- Closes each pole of a globe's ball and carries the ball on a fixed steel tube, 5.5 mm across, running dry.
- Datum: the flat seat on the ball, with heights measured outward along the axis.
- The seat is 23.6 mm across, with a 9 mm bore 8 mm deep in PP. Beyond it the ball falls away at 87.5 mm radius. A moulding scar on the flat must be cleared.
- Paper tips round the pole must be hidden out to 12 mm radius.
- A fixed sleeve, 7 mm outside, ends 4.3 mm above the seat. The ball needs 0.65 mm of play there.
- Frame wire passes 8.8 mm above the seat.
- Loads: 31 N against the sleeve and 20 N sideways.
- It turns with the ball and must stay in by itself.
- 60,000 a year; moulds without side cores.

One PP moulding acts as cover, bearing and thrust face. PP slides dry on steel and needs no bush.

The hub is 3.65 mm high, which leaves the 0.65 mm of play. The bore starts at 5.8 mm and widens inward at 0.5° for the core pin, so the clearance is 0.3 to 0.47 mm over 9.6 mm of length. Its narrow end lies next to the sleeve, where the tube is best supported.

The stem is 6.5 mm long and tapers from 9.1 mm. Six straight ribs reach 9.3 mm and crush in the 9 mm bore, which takes up moulding scatter.

The cover is 27 mm across and 2 mm thick. It rises 0.7 mm toward the hub, and the hollow beneath clears the scar. A 2 mm nub stands off-centre, its top 4.2 mm above the seat, and passes the sleeve with 2 mm to spare.

The mould parts under the rim and is gated at the edge, away from the thrust face.

The part in CadQuery (millimetres):

```python
"""Pole disc."""

from math import radians, tan
import cadquery as cq

SLEEVE_AT = 91  # inner end, from the centre
SPACER_D = 5.5
BALL_D = 175
BALL_R = BALL_D / 2
DRAFT, BORE_DRAFT = 1, 0.5
POLE_Z = BALL_R - 0.8  # flat seat under the pole disc
BOSS_BORE = 9
ROOT_R = 0.6  # inside corners, the cover's shoulder and the nub's top
DISC_D, DISC_T, RIM_Z = 27, 2, 0.2
DISH = 0.7  # rise toward the hub; the hollow under it clears the shell's gate scar
HUB_D, HUB_FACE_D = 9, 8
NUB_D, NUB_AT, NUB_Z = 2, 6.5, 4.2
END_PLAY = 1.3
HUB_H = SLEEVE_AT - END_PLAY / 2 - POLE_Z
SEAT_D = 11
STEM_D, STEM_L = BOSS_BORE + 0.1, 6.5  # press fit, at the root of its draft
RIBS, RIB_R, RIB_H = 6, 0.8, 0.1  # straight crush ribs keep the stem tight in the widest boss
BEARING_D = SPACER_D + 0.3
LEAD_IN = 0.5

rim, seat, stem, bore = DISC_D / 2, SEAT_D / 2, STEM_D / 2, BEARING_D / 2
slope, grip = tan(radians(BORE_DRAFT)), STEM_L - 2 * LEAD_IN
throat = bore + (HUB_H + STEM_L - LEAD_IN) * slope
hollow = (seat + 2 * DISH, RIM_Z + DISH)
shoulder = (rim - DISC_T * tan(radians(DRAFT)), RIM_Z + DISC_T)
hub_root = (HUB_D / 2, RIM_Z + DISC_T + DISH)

rib = cq.Workplane("XY").circle(RIB_R).extrude(-grip).edges("<Z").chamfer(LEAD_IN)
ribs = (
    cq.Workplane("XY")
    .polarArray(stem + RIB_H - RIB_R, 0, 360, RIBS)
    .eachpoint(lambda loc: rib.val().moved(loc))
)

section = cq.Sketch().polygon([
    (bore, HUB_H), (throat, LEAD_IN - STEM_L), (bore + LEAD_IN, -STEM_L), (stem - LEAD_IN, -STEM_L),
    (stem - grip * slope, -grip), (stem, 0), (seat, 0), hollow, (rim, RIM_Z), shoulder, hub_root,
    (HUB_FACE_D / 2, HUB_H), (bore, HUB_H),
])
for corner in (hollow, shoulder, hub_root):
    section = section.vertices(cq.NearestToPointSelector((*corner, 0))).fillet(ROOT_R).reset()

nub = (
    cq.Workplane("XY", origin=(NUB_AT, 0, DISC_T))
    .circle(NUB_D / 2)
    .extrude(NUB_Z - DISC_T, taper=DRAFT)
    .edges(">Z")
    .fillet(ROOT_R)
)

disc = cq.Workplane("XZ").placeSketch(section).revolve().union(ribs).union(nub)

result = disc
```
